A centrifuge's rotor runs at 12,000 rpm in this bowl, which must keep 24 ml of leaked sample from the motor below and withstand 70% ethanol and a 3.4 g tube that breaks loose at 59 m/s. From the rotor's axis and the top of the deck round it, the deck's opening has 80.5 mm radius; four bosses for 2.9 mm thread-forming screws end 10 mm down, on 87 mm radius at 45 degrees to the side walls, which stand 82 mm from the axis; tube tips pass at 60 mm radius 36 mm down and strip ends at 68 mm near the top; a rubber collar round the 42 mm motor needs a 54 mm hole; a seal of 152.4 mm bore, 4 mm wide, needs a ledge 10 mm down; the lid's guard ring hangs outside 77.7 mm radius; and the motor's mounting lies 56 mm down. We plan 4,000 a year.

A loose tube carries 0.5 × 0.0034 × 59² = 5.9 J, so I want a tougher plastic than plain ABS and choose PC-ABS, injection moulded about 2.5 mm thick. Whether it holds such a tube has to be tested. Ethanol can craze PC-ABS that is under strain, so the test must include bowls that have been screwed in place and wetted with 70% ethanol beforehand.

The inside radius is 74.3 mm at the rim, 6 mm clear of the strips. The wall narrows by 2 mm toward the floor, so the bowl draws straight, without slides. A 15 mm radius joins wall and floor, and a cloth reaches all of it. On that floor 24 ml stands about 2.5 mm deep.

The rim ends 1 mm above the deck at 76.5 mm outside radius, inside the lid's guard ring. Below it a flange of 81.4 mm radius carries the seal and reaches under the edge of the deck. It nearly fills the space between the side walls, so the four screw lugs stand out at 45 degrees, where there is room.

The part in build123d (millimetres):

```python
"""Bowl. The rotor's axis is z, and the top of the deck lies at z = 90."""

import functools
from math import atan2, cos, degrees, radians, sin
from build123d import *

WALL = 2.5
OPENING_R = 80.5
CLEAR_D = 3.4
BOWL_R = 74.3
BOWL_Z = 47
RIM_Z = 91
RIM_T = 2.2
LUG_Z = 80
BOWL_HOLE_R = 27
LUGS = [(87 * cos(radians(a)), 87 * sin(radians(a))) for a in range(45, 360, 90)]


def rounded(corners):
    """A face from corners (x, y, radius)."""
    with BuildSketch() as face:
        Polygon(*[c[:2] for c in corners], align=None)
        for x, y, r in corners:
            if r:
                fillet(face.vertices().sort_by_distance((x, y, 0))[0], r)
    return face.sketch if face.face().normal_at().Z > 0 else Sketch([-face.face()])


def turned(corners):
    """A solid about z from corners (r, z) or (r, z, radius)."""
    with BuildPart() as solid:
        with BuildSketch(Plane.XZ):
            add(rounded([(*c, 0)[:3] for c in corners]))
        revolve(axis=Axis.Z)
    return solid.part


@functools.cache
def make_bowl():
    under, flange, rim = BOWL_Z - WALL, LUG_Z - WALL, BOWL_R + RIM_T
    with BuildPart() as bowl:
        add(turned([(BOWL_HOLE_R, under), (BOWL_R + 0.4, under, 17.5), (BOWL_R + 1.9, flange), (OPENING_R + 0.9, flange),
                    (OPENING_R + 0.8, LUG_Z), (rim + 0.2, LUG_Z), (rim, RIM_Z, 0.8), (BOWL_R, RIM_Z, 0.8),
                    (BOWL_R - 2, BOWL_Z, 15), (BOWL_HOLE_R, BOWL_Z)]))
        with BuildSketch(Plane.XY.offset(flange)):
            for x, y in LUGS:
                with Locations(Location((x, y), degrees(atan2(y, x)))):
                    Circle(5)
                    Rectangle(7.5, 10, align=(Align.MAX, Align.CENTER))
                    Circle(CLEAR_D / 2 + 0.1, mode=Mode.SUBTRACT)
        extrude(amount=WALL)
    return bowl.part


result = make_bowl()
```
